Bearing for the coarse-focus shaft of a microscope, one on each side of an aluminium slide 28 mm wide.

- Slide: 8 mm reamed cross bore. Positions count outwards from the slide's side face.
- Arm: stands behind the slide, its side flush with the slide's, and starts 6 mm from the shaft's axis. The slide moves 1 mm up and down on it for fine focus, so the bearing must not touch it.
- Shaft: 4.95 mm steel journal. Its gear, 7.4 mm across, ends 9 mm inside the face and must turn freely.
- A curved spring washer, 5.3 x 14 mm, rubs on the bearing's outer end with 66 N. That end must stand 7 mm outside the face.
- When a pupil forces the knob with 0.8 N·m, the gear pushes the shaft sideways with about 285 N, shared by two bearings.
- Greased, turned slowly by hand, and must not work loose.
- 40,000 a year.

The part is a shaft bearing and a friction face at once, so I make it in free-cutting brass, which runs well on steel under grease. It is turned complete from bar.

The seat is 8.03 mm in diameter, a 0.03 mm press in the reamed bore. It is 8 mm long, which leaves 1 mm to the gear. A chamfer starts it in.

Outside, the body is 14 mm in diameter so that the spring washer rubs over nearly its full width, 7 mm from the slide. The first millimetre is necked to 12 mm, so that the wider body passes 1 mm clear of the arm's side. The neck itself reaches 6 mm from the axis, just where the arm begins. That is no clearance: with the neck or the cross bore a few hundredths out, it can rub on the arm. The neck must come down to 11 mm, which leaves 0.5 mm to the arm and a shoulder 1.5 mm wide. This shoulder seats on the slide, and the washer's 66 N pushes the bush inwards against it, not out.

The 5 mm bore runs the full 15 mm. Half of 285 N over 5 x 15 mm is 1.9 MPa, low for greased brass.

The model, in CadQuery:

```python
"""Pinion bush."""

import cadquery as cq

TIGHT = 0.03
PINION_D = 5
PINION_SEAT_D = 8
BUSH_D = 14
BUSH_NECK_D = 12  # must become 11, to clear the arm
BUSH_L = 8
BUSH_OUT = 7
CHAMFER = 0.4

seat = PINION_SEAT_D + TIGHT
bush = (
    cq.Workplane("XZ")
    .moveTo(PINION_D / 2, -BUSH_L)
    .lineTo(seat / 2 - CHAMFER, -BUSH_L)
    .lineTo(seat / 2, -BUSH_L + CHAMFER)
    .lineTo(seat / 2, 0)
    .lineTo(BUSH_NECK_D / 2, 0)
    .lineTo(BUSH_NECK_D / 2, 1)
    .lineTo(BUSH_D / 2, 1)
    .lineTo(BUSH_D / 2, BUSH_OUT - CHAMFER)
    .lineTo(BUSH_D / 2 - CHAMFER, BUSH_OUT)
    .lineTo(PINION_D / 2, BUSH_OUT)
    .close()
    .revolve(360, (0, 0, 0), (0, 1, 0))
)

result = bush
```
